Inside a robot's wrist a small servo motor drives a toothed belt to a shaft 130 mm away. We need the plate that holds the motor and lets a fitter tension the belt by at least 2.5 mm of travel. The motor's axis is the datum, and the belt runs along the long direction.

The motor has a 40 mm square flange, 5 mm thick, a 30 mm pilot 2.5 mm high, and four 3.4 mm holes on a 46 mm circle, on the diagonals. It hangs through an opening 46 mm long and 44 high in the wrist's casting. Round this is a milled recess 74 × 45 mm with four M3 threads, 29 mm along and 9 mm to either side of the axis. The belt's teeth pass 13 mm above and below the axis, over the plate. Belt pull is about 100 N, 19 mm above the flange. 600 a year.

The plate has to slide with the motor and then be clamped, so the motor is screwed to the plate and the plate to the casting through slots.

It is 70 × 42 mm. In the 74 mm recess that leaves room for the 3 mm of travel, and the ends rest on the lands beside the opening. The four slots run along the belt. Their screws sit 9 mm from the centreline, so the 5.5 mm heads end at 11.75 mm, between the belt's two spans, and can be reached with the belt on.

The motor's screws come from behind through its flange into M3 threads in the plate. An M3 × 8 has 3 mm left for thread after the 5 mm flange, so the plate is steel S235, 4 mm thick, which holds well on so short a thread.

The outline and slots are laser cut. The 30 mm pilot bore centres the motor and is milled to size. Zinc plating keeps rust away.

The model, in build123d:

```python
"""J5 motor plate."""

import math
from typing import NamedTuple
from build123d import *

WORLD = Location()
LEAD_IN = 0.5
DRILL_POINT = 140
PITCH = {3: 0.5, 4: 0.7, 5: 0.8, 6: 1, 8: 1.25, 10: 1.5, 16: 2}
TAP_DRILL = {3: 2.5, 4: 3.3, 5: 4.2, 6: 5, 8: 6.8, 10: 8.5}
CLEARANCE = {3: 3.4, 4: 4.5, 5: 5.5, 6: 6.6, 8: 9, 16: 18}
X, Y, Z = Vector(1, 0, 0), Vector(0, 1, 0), Vector(0, 0, 1)
FLIP = Rot(180, 0, 0)


def frame(origin, z, x=None):
    return Location(Plane(origin, x_dir=x or (Y if abs(z.X) > 0.9 else X), z_dir=z))


def ring(pcd, count, z=0, start=0, turn=WORLD):
    return [Rot(0, 0, start + 360 * k / count) * Pos(pcd / 2, 0, z) * turn for k in range(count)]


def corners(width, height):
    return [Pos(i * width / 2, j * height / 2, 0) for i, j in ((1, 1), (-1, 1), (-1, -1), (1, -1))]


def on(place, spots):
    return [place * spot for spot in spots]


class Drilled(NamedTuple):
    """Holes from their mouths along -z. With thread: tapped so deep, and d is the thread's size."""
    name: str
    at: list
    d: float
    depth: float
    thread: float = 0
    through: bool = False
    reamed: bool = False
    over: float = 0  # metal that stands above the mouth when it is drilled

    def cutter(self):
        r, floor = (TAP_DRILL[self.d] if self.thread else self.d) / 2, -self.depth
        steps = [(self.d / 2, -self.thread), (r, -self.thread)] if self.thread and not self.through else []
        r = self.d / 2 if self.through else r
        point = 0 if self.through else r / math.tan(math.radians(DRILL_POINT / 2))
        return revolved([(0, self.over), (self.d / 2, self.over), *steps, (r, floor), (0, floor - point)])


class Seat(NamedTuple):
    """Faces and bores from their floors along +z. size: a diameter, or (width, height, corner radius). A fit has a lead-in at its mouth."""
    name: str
    at: list
    size: object
    height: float
    cored: float = 0  # the diameter that is open before it is cut
    fit: bool = False
    island: float = 0  # the diameter of what stays standing in its middle

    def cutter(self):
        if isinstance(self.size, tuple):
            with BuildPart() as pocket:
                with BuildSketch():
                    RectangleRounded(*self.size)
                extrude(amount=self.height)
            return pocket.part
        r, top = self.size / 2, self.height
        mouth = [(r, top - LEAD_IN), (r + LEAD_IN, top)] if self.fit else [(r, top)]
        return revolved([(self.island / 2, 0), (r, 0), *mouth, (self.island / 2, top)])


class Bevel(NamedTuple):
    """The slanted mouth of a seat, from its face along -z. size: as of the seat. angle: from the axis."""
    name: str
    at: list
    size: object
    depth: float
    angle: float = 45

    def flare(self):
        return self.depth * math.tan(math.radians(self.angle))

    def cutter(self):
        if isinstance(self.size, tuple):
            with BuildPart() as mouth:
                with BuildSketch():
                    RectangleRounded(*(size + k * self.flare() for size, k in zip(self.size, (2, 2, 1))))
                extrude(amount=-self.depth, taper=self.angle)
            return mouth.part
        return revolved([(0, -self.depth), (self.size / 2, -self.depth), (self.size / 2 + self.flare(), 0), (0, 0)])


class Bolts(NamedTuple):
    """A pattern of screws. Each place lies on the face that is tapped, with z toward the head."""
    at: list
    m: int
    length: float
    grip: float
    kind: str = "ISO4762"

    def placed(self, place):
        return self._replace(at=on(place, self.at))

    def seen_from(self, place):
        return self.placed(place.inverse())

    def heads(self):
        return [spot * Pos(0, 0, self.grip) for spot in self.at]

    def tapped(self, name, wall=0):
        thread = math.ceil(self.length - self.grip + 1.5 * PITCH[self.m])
        return Drilled(name, self.at, self.m, wall, wall, True) if wall else Drilled(name, self.at, self.m, thread + 2 * PITCH[self.m], thread)

    def clearance(self, name, over=0):
        return Drilled(name, self.heads(), CLEARANCE[self.m], self.grip, through=True, over=over)

    def threads(self, depth=0):
        depth = depth or self.tapped("").thread
        return [thread(spot, self.m, depth) for spot in self.at]


def thread(place, d, depth, male=False, pitch=0):
    return {"male": male, "d": d, "pitch": pitch or PITCH[d], "from": tuple(place.position), "to": tuple((place * Pos(0, 0, -depth)).position)}


def machine(*cuts):
    """Takes the cuts out of the part that is being built: the seats first, then their mouths, then the holes."""
    for kind in (Seat, Bevel, Drilled):
        if cutters := [cutter.moved(spot) for cut in cuts if isinstance(cut, kind) for cutter in [cut.cutter()] for spot in cut.at]:
            add(cutters, mode=Mode.SUBTRACT)


def chamfered(points):
    """A profile in which a point (r, z, c) is a corner broken by c."""
    out = []
    for k, p in enumerate(points):
        near = (points[k - 1], points[(k + 1) % len(points)]) if len(p) > 2 and p[2] else ()
        out += [tuple(a + (b - a) * p[2] / math.dist(p[:2], q[:2]) for a, b in zip(p[:2], q[:2])) for q in near] or [p[:2]]
    return out


def rounded(points):
    """The edges round a profile in which a point (x, y, r) is a corner rounded by r."""
    ends = []
    for k, p in enumerate(points):
        at, before, after = (Vector(q[0], q[1]) for q in (p, points[k - 1], points[(k + 1) % len(points)]))
        if len(p) > 2:
            a, b = (before - at).normalized(), (after - at).normalized()
            half = math.radians(a.get_angle(b)) / 2
            ends.append((at + a * (p[2] / math.tan(half)), at + (a + b).normalized() * (p[2] / math.sin(half) - p[2]), at + b * (p[2] / math.tan(half))))
        else:
            ends.append((at,))
    edges = []
    for corner, following in zip(ends, ends[1:] + ends[:1]):
        edges += [Edge.make_three_point_arc(*corner)] if len(corner) > 1 else []
        edges += [Edge.make_line(corner[-1], following[0])] if (corner[-1] - following[0]).length > 1e-6 else []
    return edges


def facing_up(face):
    return face if face.normal_at().Z > 0 else -face


def outline(points):
    turning = sum(a[0] * b[1] - a[1] * b[0] for a, b in zip(points, points[1:] + points[:1]))
    return facing_up(Face(Wire(rounded(points if turning > 0 else points[::-1]))))


def revolved(points, radii=False):
    """About Z, from points (r, z); a third number breaks that corner, or rounds it with radii."""
    profile = Plane.XZ * outline(points if radii else chamfered(points))
    with BuildPart() as part:
        revolve(profile, Axis.Z)
    return part.part


class Key(NamedTuple):
    """DIN 6885 A, lying on +x of a shaft."""
    width: float
    height: float
    length: float
    shaft: float
    sunk: float
    middle: float

    def place(self):
        return frame((self.shaft / 2 - self.sunk, 0, self.middle), X, Z)

    def top(self):
        return self.shaft / 2 - self.sunk + self.height + 0.3


class Servo(NamedTuple):
    """z = 0 on the flange, the shaft toward +z. Stator, brake and encoder end at the depths given."""
    side: float
    flange: float
    pilot: float
    spigot: float
    pcd: float
    m: int
    shaft: float
    reach: float
    end_screw: int
    stator: float
    brake: float
    encoder: float
    key: Key
    plugs: tuple  # for power and for the encoder; a small motor has flying leads or latching sockets instead
    power_socket: tuple
    encoder_socket: tuple
    seal: tuple = ()

    def bolts(self, length):
        return Bolts(ring(self.pcd, 4, 0, 45, FLIP), self.m, length, self.flange)

    def sockets(self):
        return [frame((x, 0, -z), X, Z) for x, z in filter(None, (self.power_socket, self.encoder_socket))]

    def seal_place(self):
        """The open side faces the grease."""
        return Pos(0, 0, self.spigot) * FLIP


WRIST_MOTOR = Servo(40, 5, 30, 2.5, 46, 3, 8, 25, 3, 62, 84, 100, Key(3, 3, 12, 8, 1.8, 17), (), (21, 54), ())
MOTOR_PLATE, MOTOR_PLATE_T, MOTOR_PLATE_PITCH, BELT_TRAVEL = (70, 42), 4, (58, 18), 3  # the screws lie between the belt's spans
J5_MOTOR_BOLTS = WRIST_MOTOR.bolts(8)
MOTOR_PLATE_BOLTS = Bolts(corners(*MOTOR_PLATE_PITCH), 3, 10, MOTOR_PLATE_T)
MOTOR_PLATE_CUTS = [Seat("motor pilot", [Pos(0, 0, MOTOR_PLATE_T) * FLIP], WRIST_MOTOR.pilot, MOTOR_PLATE_T, WRIST_MOTOR.pilot - 1, True), J5_MOTOR_BOLTS.tapped("motor screws", MOTOR_PLATE_T)]

with BuildPart() as part:
    with BuildSketch():
        RectangleRounded(*MOTOR_PLATE, 6)
        with Locations(*MOTOR_PLATE_BOLTS.at):
            SlotCenterToCenter(BELT_TRAVEL, CLEARANCE[3], mode=Mode.SUBTRACT)
    extrude(amount=MOTOR_PLATE_T)
    machine(*MOTOR_PLATE_CUTS)

result = part.part
```
